- Keeps dropped bags and their carriers off three immersion heaters in a water bath, yet lets warm water rise.
- Datum: the plane on which the part rests, at the middle of four posts.
- The posts stand 440 x 356 apart. Each has a 16 mm shoulder in the datum plane and an M6 stud, which reaches 10 above it.
- The heaters run lengthwise, 130 apart, with their tops 18 below the datum. They start at one end wall and reach 179 past the middle.
- Room: 515 x 420 mm.
- Load: one full carrier, 5.2 kg, lying in the middle.
- Always under water, up to 60 °C. It has to come out for cleaning.
- Quantity: 100 a year.

The guard needs to be open, light and stiff enough to carry 51 N between posts 440 mm apart. I choose 1.5 mm 304 stainless, laser-cut and folded, 490 x 400 mm. It weighs 2 kg, still easy to lift out by hand.

Warm water passes through 84 slots of 60 x 8 mm, a fifth of the area. Their long sides run lengthwise, so the metal between them spans from post to post.

Left flat, the slotted sheet would see only 51 x 440 / 4 / 108 = 52 MPa lengthwise, but it would sag by 5.6 mm between the posts, on top of its sag across. Two 18 mm lips along the long edges raise the section modulus to about 290 mm³, which leaves some 19 MPa and a sag of 0.1 mm. They point down, so nothing catches on them, and the bath side stays flat.

Across the guard the lips don't help, and this sets the thickness. There the sheet spans 400 mm from lip to lip, and six slots in a row leave 130 mm of metal. In 0.8 mm sheet that has a section modulus of 13.9 mm³: 51 x 400 / 4 / 13.9 = 367 MPa, well past yield, so a carrier would bend it down onto the heaters. In 1.5 mm sheet it has 48.8 mm³, which brings this to 105 MPa and the sag to under 10 of the 18 mm above the heaters.

Four 7 mm holes go over the studs with 0.5 mm to spare on each side, as welded posts are never exactly in place. Four nuts free the guard, once the carriers' rack above it is out. Sheet and washer take 3.1 of the 10 mm of stud, so these are low locking nuts, DIN 985 M6, 6 mm high.

The model, in CadQuery:

```python
"""Heater guard. The origin is the middle of the sheet's upper face, one sheet thickness above the plane on which it rests."""

import cadquery as cq

GUARD_L = 490
GUARD_W = 400
GUARD_T = 1.5
GUARD_LIP = 18
GUARD_POSTS = [(x, y) for x in (-220, 220) for y in (-178, 178)]
GUARD_SLOT = (60, 8)
GUARD_GRID = (78, 24, 6, 14)
UP = (True, True, False)

base = cq.Workplane("XY", origin=(0, 0, -GUARD_LIP))
inside = (
    base.box(GUARD_L, GUARD_W - 2 * GUARD_T, GUARD_LIP - GUARD_T, centered=UP)
    .edges("|X and >Z")
    .fillet(GUARD_T)
)

result = (
    base.box(GUARD_L, GUARD_W, GUARD_LIP, centered=UP)
    .edges("|X and >Z")
    .fillet(2 * GUARD_T)
    .cut(inside)
    .faces(">Z")
    .workplane(origin=(0, 0, 0))
    .rarray(*GUARD_GRID)
    .slot2D(*GUARD_SLOT)
    .cutBlind(-GUARD_T)
    .pushPoints(GUARD_POSTS)
    .hole(7)
)
```
